- The tail of a toy wagon, on which the next wagon is hitched.
- Plugs into the wagon's end beam: 4.0 mm sockets at 7 mm pitch, five in a row. Those at ±7 mm from the centre line are free.
- The upright hitch pin stands on the centre line, 25 mm behind the beam's face. Its seat is 4.01 mm across and 3.3 mm long, between a shoulder above and a bush below.
- The next wagon's drawbar swings 1.2 mm above this piece, up to 63° each way.
- Load: 0.2 N down and 0.5 N of pull at the pin. One peg holds about 7 N.
- Should serve as a building plate in other models: 7 mm grid, pegs 3.1 mm long.
- 50,000 a year.

The pin's seat sets the thickness: at 3.3 mm, shoulder and bush close on the plate from both sides. So this is a thin, solid plate, not a hollow one with a web.

Rows of sockets start 4 mm from the beam and repeat every 7 mm, so the fourth row lies at 25 mm, where the pin stands. With 5 mm beyond it the plate is 30 mm long. Five columns match the beam, which makes it 38 mm wide, with 20 sockets for other models.

Two pegs at ±7 mm hold it. The nose load gives 0.2 × 25 = 5 N mm. The pull, at mid-height of the 6.5 mm thick drawbar, acts 3.3 + 1.2 + 3.25 = 7.75 mm above the plate's lower edge and adds 0.5 × 7.75 = 4 N mm, which makes 9 N mm. The pegs' 14 N, at half the thickness, resist 14 × 1.65 = 23 N mm. A harder push pops the joint open.

ABS, injection-moulded and parted through the pegs, without slides.

The part in CadQuery (millimetres):

```python
"""Tongue. Origin on the edge that meets the beam; the hitch pin stands in the last row."""

import math
import cadquery as cq

PITCH = 7
EDGE = 5  # from the last socket to the plate's edge
CORNER_R = 0.8
DRAFT = 1
LEAD_IN = 0.3
SINK = 0.3  # how far a peg is rooted in its wall
GRIP = 0.03  # interference of pegs and kit shafts, on blunt ridges, for a child's hand; the moulds are tuned to gauges: sockets +0.01, pegs and shafts -0.01
SOCKET_D = 4
PEG_D, PEG_FLATS, PEG_FACE, PEG_L = SOCKET_D + GRIP, 3.6, 1.6, 3.1
EVEN = 1
SHORT_N = 5
STRIP_T = 3.3
TONGUE_ROWS, TONGUE_FIRST = 4, 4


def half(count):
    """From the middle of a plate with so many sockets to its edge."""
    return (count - 1) / 2 * PITCH + EDGE


def row(count):
    return [(k - (count - 1) / 2) * PITCH for k in range(count)]


def kit_peg():
    """A peg along +x: four flats, and on each corner a blunt ridge that grips the socket."""
    f, h, c = PEG_FLATS / 2, PEG_FACE / 2, PEG_D / 2 * math.sqrt(0.5)
    corners = [
        (f, -h), (f, h), (c, c),
        (h, f), (-h, f), (-c, c),
        (-f, h), (-f, -h), (-c, -c),
        (-h, -f), (h, -f), (c, -c),
    ]
    # lead-in
    envelope = (
        cq.Workplane("XY")
        .polyline([(-SINK, 0), (PEG_L, 0), (PEG_L, f - 0.1), (PEG_L - 1, f + 0.9), (-SINK, f + 0.9)])
        .close()
        .revolve(360, (0, 0, 0), (1, 0, 0))
    )
    return (
        cq.Workplane("YZ")
        .workplane(offset=-SINK)
        .polyline(corners)
        .close()
        .extrude(PEG_L + SINK)
        .intersect(envelope)
    )


def bore(d, height):
    """A through socket about z = 0, with a lead-in at both mouths."""
    r, top, lead = d / 2, height / 2, LEAD_IN / 2
    return (
        cq.Workplane("XZ")
        .polyline([(0, -top), (r + lead, -top), (r, 2 * lead - top), (r, top - 2 * lead), (r + lead, top), (0, top)])
        .close()
        .revolve(360, (0, 0, 0), (0, 1, 0))
    )


rows = [TONGUE_FIRST + k * PITCH for k in range(TONGUE_ROWS)]
length = rows[-1] + EDGE

plan = cq.Sketch().rect(2 * half(SHORT_N), length).vertices().fillet(CORNER_R)
plate = (
    cq.Workplane("XY", origin=(0, length / 2, 0))
    .placeSketch(plan)
    .extrude(STRIP_T / 2, taper=DRAFT)
)
plate = plate.union(plate.mirror("XY"))

sockets = (
    cq.Workplane("XY")
    .pushPoints([(x, y) for x in row(SHORT_N) for y in rows])
    .eachpoint(bore(SOCKET_D, STRIP_T).val())
)
tongue = plate.cut(sockets)

peg = kit_peg().rotate((0, 0, 0), (0, 0, 1), 270)
for x in row(SHORT_N)[EVEN::2]:
    tongue = tongue.union(peg.translate((x, 0, 0)))

result = tongue
```
